Twenty-four closed 1.5 ml tubes, 10.8 mm across and 39 mm long with an 18° cone, are held by this part on a 112 mm wide plate at 0 to 105 °C and shaken with 49 N; 2,000 a year. From the plate's top, midway across it and 53 mm behind its front edge, y to the rear, it meets 7.95 mm pins, 10.6 mm high, at y −40.5 and 29, takes two hooks by M3 screws at x ±30 and ±42, z 6.5 on a face at y −53.8, tilts 12° about y −51.5, z −1.5, and holds 5 × 2 mm magnets at (±17, 26). A latch lever, 24.4 mm wide, turns on a 3 mm pin at y 44.5, z 12 and catches two studs at (±5.5, 41.5), with 7 mm springs at x ±4.3, z 19 from y 31.5; a jacket with a 106.6 × 70.6 mm opening rests at z 29, and a cover at z 35 has 6.5 mm bosses down to z 26 at x 0, ±36, y −20, 16.

Heat must reach every tube quickly, so the core is one piece of milled 6061 aluminium, anodised against condensate and ethanol.

**Wells.** They are 11.1 mm wide, 0.15 mm clear of the tube at each side, and end in the tube's 18° cone. At 18 mm pitch, four rows of six fit the plate's width. The core is 34 mm high and so surrounds most of each tube.

**Relief.** Bores of 12 mm rise 27.5 mm from below between the wells and leave walls of 1.2 mm. Each full bore removes 3.1 cm³, or 8.4 g that need not be heated.

**Seat.** Two slots 8 mm wide take the pins. The front one is long, so that the tilted block can hook in; the rear one allows only 0.5 mm each way, which keeps an unlatched block from sliding off.

**Latch.** A yoke behind, 35 mm wide, has a 25 mm bay for the lever and 5 mm cheeks for its pin. Pockets 4.5 mm deep hold the springs.

A ledge at 29 mm carries the jacket, and stepped holes take the cover's bosses and screws.

The model, in FreeCAD:

```python
"""Block core."""

import math

import FreeCAD as App
import Part
from FreeCAD import Vector

PLATE_W = 112
PLATE_FRONT = -53
CODES = [(-17, 26), (17, 26)]  # pockets for the magnets
GUIDES = [(0, -40.5), (0, 29)]
GUIDE_D = 8
GUIDE_FLARE = 1.3
GUIDE_DEPTH = 11
GUIDE_SLOTS = [(1.5, 8), (0.5, 0.5)]  # room ahead of each pin and behind it: the rear one keeps the released block from sliding off
SKIN = 2
STEP_Z = 31
WELL_Y, WELL_PITCH = -2, 18
WELLS = [(WELL_PITCH * (i - 2.5), WELL_Y + WELL_PITCH * (j - 1.5)) for j in range(4) for i in range(6)]
WELL_D, WELL_LEAD, WELL_CONE, WELL_TIP, WELL_FLOOR = 11.1, 0.5, 9, 3.1, 1.5  # tube 1.5 hole
CONE_Z = WELL_FLOOR + WELL_TIP + (WELL_D / 2 * math.cos(math.radians(WELL_CONE)) - WELL_TIP) / math.sin(math.radians(WELL_CONE))
CORE_L, CORE_H, CORE_R, CORE_LEDGE, TOE_H = 76, 34, 4, 3, 12.5
CORE_REAR, CORE_LEDGE_Z = WELL_Y + CORE_L / 2, STEP_Z - SKIN
BOSS_Z, BOSS_BORE, BOSS_FLOOR, BOSSES = 26, 7, 3, [(x, WELL_Y + y) for x in (-36, 0, 36) for y in (-18, 18)]
RELIEF_D, RELIEF_DEPTH = 12, 27.5  # bores from below lighten the core; by row, their columns each side
RELIEF_COLUMNS = {-2: (1, 2, 3), -1: (1, 3), 0: (0, 1, 2, 3), 1: (1, 3), 2: (2, 3)}
RELIEFS = [(WELL_PITCH * i, WELL_Y + WELL_PITCH * j) for j, columns in RELIEF_COLUMNS.items() for i in range(-3, 4) if abs(i) in columns]
MAGNET_POCKET = (5.1, 2.2)
HOOK_X = 36
HOOK_ANGLE = 50
HOOK_PITCH = 12
HOOK_UP = 6.5
HOOK_TAP = (8, 10)
HOOK_TOUCH = 1
TOE_Y = PLATE_FRONT - HOOK_TOUCH * math.sin(math.radians(HOOK_ANGLE))
HOOK_SCREWS = [s * HOOK_X + t * HOOK_PITCH / 2 for s in (-1, 1) for t in (-1, 1)]
YOKE_W, YOKE_REAR, YOKE_H, BAY_W, BAY_L = 35, 57, 14.5, 25, 18
PIVOT_Y = 44.5
PIVOT_Z = 12
PIVOT_D = 3
SEAT_Y, SEAT_Z = 5, 7  # the spring's seat, from the pivot
SPRING_BORE = 7.5
SPRING_FITTED = 18
SPRING_X, SPRING_Y = 4.3, PIVOT_Y + SEAT_Y - SPRING_FITTED
TAP_DRILL, CLEAR, HEAD_BORE, PRESS = {3: 2.5, 4: 3.3, 5: 4.2}, {3: 3.4, 4: 4.5, 5: 5.5}, 6.5, 0.02


def rod(d, z0, z1, x=0, y=0):
    """A round boss or hole, d across, from z0 up to z1."""
    return Part.makeCylinder(d / 2, z1 - z0, Vector(x, y, z0))


def outline(corners):
    """A face with square corners, each given as (x, y, fillet radius)."""
    points = [Vector(x, y, 0) for x, y, r in corners]
    arcs = []
    for i, (x, y, r) in enumerate(corners):
        p = points[i]
        back = (points[i - 1] - p).normalize()
        ahead = (points[(i + 1) % len(points)] - p).normalize()
        middle = p + (back + ahead) * (r * (1 - math.sqrt(0.5)))
        arcs.append((p + back * r, middle, p + ahead * r))
    edges = []
    for i, arc in enumerate(arcs):
        edges.append(Part.Arc(*arc).toShape())
        edges.append(Part.LineSegment(arc[2], arcs[(i + 1) % len(arcs)][0]).toShape())
    return Part.Face(Part.Wire(edges))


def rounded(w, l, r, y=0):
    return outline([
        (-w / 2, y - l / 2, r),
        (w / 2, y - l / 2, r),
        (w / 2, y + l / 2, r),
        (-w / 2, y + l / 2, r),
    ])


def core_outline():
    return outline([
        (-PLATE_W / 2, TOE_Y, 3),
        (PLATE_W / 2, TOE_Y, 3),
        (PLATE_W / 2, CORE_REAR, 3),
        (YOKE_W / 2, CORE_REAR, 7.5),
        (YOKE_W / 2, YOKE_REAR, 3),
        (-YOKE_W / 2, YOKE_REAR, 3),
        (-YOKE_W / 2, CORE_REAR, 7.5),
        (-PLATE_W / 2, CORE_REAR, 3),
    ])


def core_step():
    """The core's top, which passes through the jacket."""
    inset = 2 * CORE_LEDGE
    return rounded(PLATE_W - inset, CORE_L - inset, CORE_R, y=WELL_Y)


def latch_bay():
    return rounded(BAY_W, BAY_L, 3.2, y=CORE_REAR + BAY_L / 2)


def guide_slots(r0, r1, depth):
    """Slots along y, with end radius r0 at the bottom and r1 at depth."""
    half = Part.Face(Part.makePolygon([
        Vector(0, 0, 0), Vector(r0, 0, 0), Vector(r1, 0, depth), Vector(0, 0, depth), Vector(0, 0, 0)]))
    section = Part.Face(Part.makePolygon([
        Vector(-r0, 0, 0), Vector(r0, 0, 0), Vector(r1, 0, depth), Vector(-r1, 0, depth), Vector(-r0, 0, 0)]))
    rear_end = half.revolve(Vector(0, 0, 0), Vector(0, 0, 1), 180)
    front_end = rear_end.rotated(Vector(0, 0, 0), Vector(0, 0, 1), 180)
    slots = []
    for (x, y), (ahead, behind) in zip(GUIDES, GUIDE_SLOTS):
        middle = section.extrude(Vector(0, ahead + behind, 0)).translated(Vector(x, y - ahead, 0))
        slots.append(middle.multiFuse([
            front_end.translated(Vector(x, y - ahead, 0)),
            rear_end.translated(Vector(x, y + behind, 0)),
        ]).removeSplitter())
    return slots


def well():
    """Tube 1.5 hole: a bore, an 18 degree cone and a round tip."""
    def on_tip(angle):
        a = math.radians(angle)
        return Vector(WELL_TIP * math.sin(a), 0, WELL_FLOOR + WELL_TIP * (1 - math.cos(a)))

    start, end = Vector(0, 0, WELL_FLOOR), on_tip(90 - WELL_CONE)
    tip = Part.Arc(start, on_tip((90 - WELL_CONE) / 2), end).toShape()
    side = Part.makePolygon([
        end,
        Vector(WELL_D / 2, 0, CONE_Z),
        Vector(WELL_D / 2, 0, CORE_H - WELL_LEAD),
        Vector(WELL_D / 2 + WELL_LEAD, 0, CORE_H),
        Vector(0, 0, CORE_H),
        start,
    ])
    profile = Part.Face(Part.Wire([tip] + side.Edges))
    return profile.revolve(Vector(0, 0, 0), Vector(0, 0, 1), 360)


core = core_outline().extrude(Vector(0, 0, CORE_LEDGE_Z))
core = core.cut(Part.makeBox(PLATE_W, 30, CORE_H - TOE_H, Vector(-PLATE_W / 2, CORE_REAR - CORE_L - 30, TOE_H)))
core = core.cut(Part.makeBox(PLATE_W, 30, CORE_H - YOKE_H, Vector(-PLATE_W / 2, CORE_REAR, YOKE_H)))
step = core_step().extrude(Vector(0, 0, CORE_H - CORE_LEDGE_Z)).translated(Vector(0, 0, CORE_LEDGE_Z))
core = core.fuse(step).removeSplitter()

tube_hole = well()
core = core.cut([tube_hole.translated(Vector(x, y, 0)) for x, y in WELLS])

core = core.cut([rod(HEAD_BORE, 0, BOSS_Z - BOSS_FLOOR, x, y) for x, y in BOSSES])
core = core.cut([rod(CLEAR[3], 0, BOSS_Z, x, y) for x, y in BOSSES])
core = core.cut([rod(BOSS_BORE, BOSS_Z, CORE_H, x, y) for x, y in BOSSES])

core = core.cut([rod(MAGNET_POCKET[0], 0, MAGNET_POCKET[1], x, y) for x, y in CODES])

flare_r = GUIDE_D / 2 + GUIDE_FLARE
core = core.cut(guide_slots(GUIDE_D / 2, GUIDE_D / 2, GUIDE_DEPTH))
core = core.cut(guide_slots(flare_r, flare_r - 2 * GUIDE_FLARE * math.tan(math.radians(30)), 2 * GUIDE_FLARE))

core = core.cut([rod(RELIEF_D, 0, RELIEF_DEPTH, x, y) for x, y in RELIEFS])

core = core.cut(latch_bay().extrude(Vector(0, 0, YOKE_H)))
core = core.cut(Part.makeCylinder((PIVOT_D - PRESS) / 2, YOKE_W, Vector(-YOKE_W / 2, PIVOT_Y, PIVOT_Z), Vector(1, 0, 0)))
core = core.cut([
    Part.makeCylinder(SPRING_BORE / 2, CORE_REAR - SPRING_Y, Vector(x, SPRING_Y, PIVOT_Z + SEAT_Z), Vector(0, 1, 0))
    for x in (-SPRING_X, SPRING_X)
])

for d, depth in zip((3, TAP_DRILL[3]), HOOK_TAP):
    core = core.cut([Part.makeCylinder(d / 2, depth, Vector(x, TOE_Y, HOOK_UP), Vector(0, 1, 0)) for x in HOOK_SCREWS])

result = core.removeSplitter()
Part.show(result)
```
